One shaft turns both door arms of a load lock. Its middle is in room air, its ends in vacuum with traces of process gas. From the middle outward, each side, in mm:
- Crank, to 23.6: a right-angled seat, faces 5.55 from the axis, resting on the shaft's top and rear. 10-32 screws at 16 lean 20° rearward from vertical.
- Bearing, bore 14.00: 24.8 to 47.1.
- O-ring 14 x 2.65 in an 18 bore: 47.1 to 50.7.
- Gland ring, bore 14.4: to 54.7.
- Arm hub, 11.1 square socket: 60.5 to 78.5, with vertical 5.5 cross holes at 64.5 and 74.5.

The shaft slides in endwise through both bearings. O-rings go on afterwards, over the ends. It rocks 28.5° once a minute. Torque is 21 N m, possibly all at one end; each arm also pushes with 300 N. 400 a year.

Sliding in through 14 mm bearings means nothing may stand above the round. I turn it from 17-4PH bar, mill the squares and flats within the diameter, and grind the outside last to 13.95 mm h6, Ra 0.4, for the seals. The alloy resists the gas and is harder than common stainless.

The squares run out in 20° ramps, so an O-ring climbs onto the round without meeting a step. The full round starts 55.3 mm from the middle, well outside the seal. The crank's two flats are 48 mm long and stop 0.8 mm short of the bearings.

The weakest section is at an arm's cross hole. Two strips of about 29 mm² remain, 8.2 mm apart: 21,100/8.2 = 2.6 kN, about 90 MPa in shear, far below what this steel bears.

The length is 159.5 mm, which carries the squares through the full width of both hubs.

CAD program (FreeCAD, mm):

```python
"""Cross shaft."""

from math import cos, radians, sin, tan

import FreeCAD as App
import Part
from FreeCAD import Vector

NO10 = 4.83
SHAFT_CHAMFER = 0.8
SHAFT_L = 159.5
SHAFT_D = 14
SHAFT_PLAY = 0.05
SQUARE, SQUARE_L = 11.1, 20.5  # 7/16 inch squares for the roller arms
RAMP, RAMP_R = 20, 5.5  # the squares run out in ramps, over which the seals slide on
ARM_HOLES_X, ARM_HOLE_D = (64.5, 74.5), 5.5
SEAT_L = 48  # two flats under the crank
CRANK_SCREW_X = 16
CRANK_SCREW_LEAN = 20
SCREW_FACE = 14.3
SIDES = (-1, 1)

X = Vector(1, 0, 0)
end, half = SHAFT_L / 2, SQUARE / 2
root = Vector(end - SQUARE_L, half, -half)

shaft = Part.makeCylinder((SHAFT_D - SHAFT_PLAY) / 2, SHAFT_L, Vector(-end, 0, 0), X)
shaft = shaft.makeChamfer(SHAFT_CHAMFER, [e for e in shaft.Edges if isinstance(e.Curve, Part.Circle)])

# for the roller arms
ramp = radians(RAMP)
center = root + Vector(RAMP_R * tan(ramp / 2), RAMP_R, 0)
arc = [center - Vector(RAMP_R * sin(a), RAMP_R * cos(a), 0) for a in (ramp, ramp / 2, 0)]
outline = Part.makePolygon([
    arc[2],
    Vector(end, half, -half),
    Vector(end, SQUARE, -half),
    Vector(root.x - half / tan(ramp), SQUARE, -half),
    arc[0],
])
profile = Part.Wire([Part.Arc(*arc).toShape()] + outline.Edges)
flat = Part.Face(profile).extrude(Vector(0, 0, SQUARE))
cuts = []
for end_flat in (flat, flat.mirror(Vector(), X)):
    for angle in (0, 90, 180, 270):
        cuts.append(end_flat.rotated(Vector(), X, angle))

cuts.append(Part.makeBox(SEAT_L, SQUARE, SQUARE, Vector(-SEAT_L / 2, -half, half)))
cuts.append(Part.makeBox(SEAT_L, SQUARE, SQUARE, Vector(-SEAT_L / 2, half, -half)))

screw_axis = App.Rotation(X, -CRANK_SCREW_LEAN).multVec(Vector(0, 0, 1))
for side in SIDES:
    for x in ARM_HOLES_X:
        cuts.append(Part.makeCylinder(ARM_HOLE_D / 2, SHAFT_D, Vector(side * x, 0, -SHAFT_D / 2)))
    start = Vector(side * CRANK_SCREW_X, 0, 0) - screw_axis * SCREW_FACE
    cuts.append(Part.makeCylinder(NO10 / 2, 2 * SCREW_FACE, start, screw_axis))

for cut in cuts:
    shaft = shaft.cut(cut)

result = shaft.removeSplitter()
Part.show(result)
```
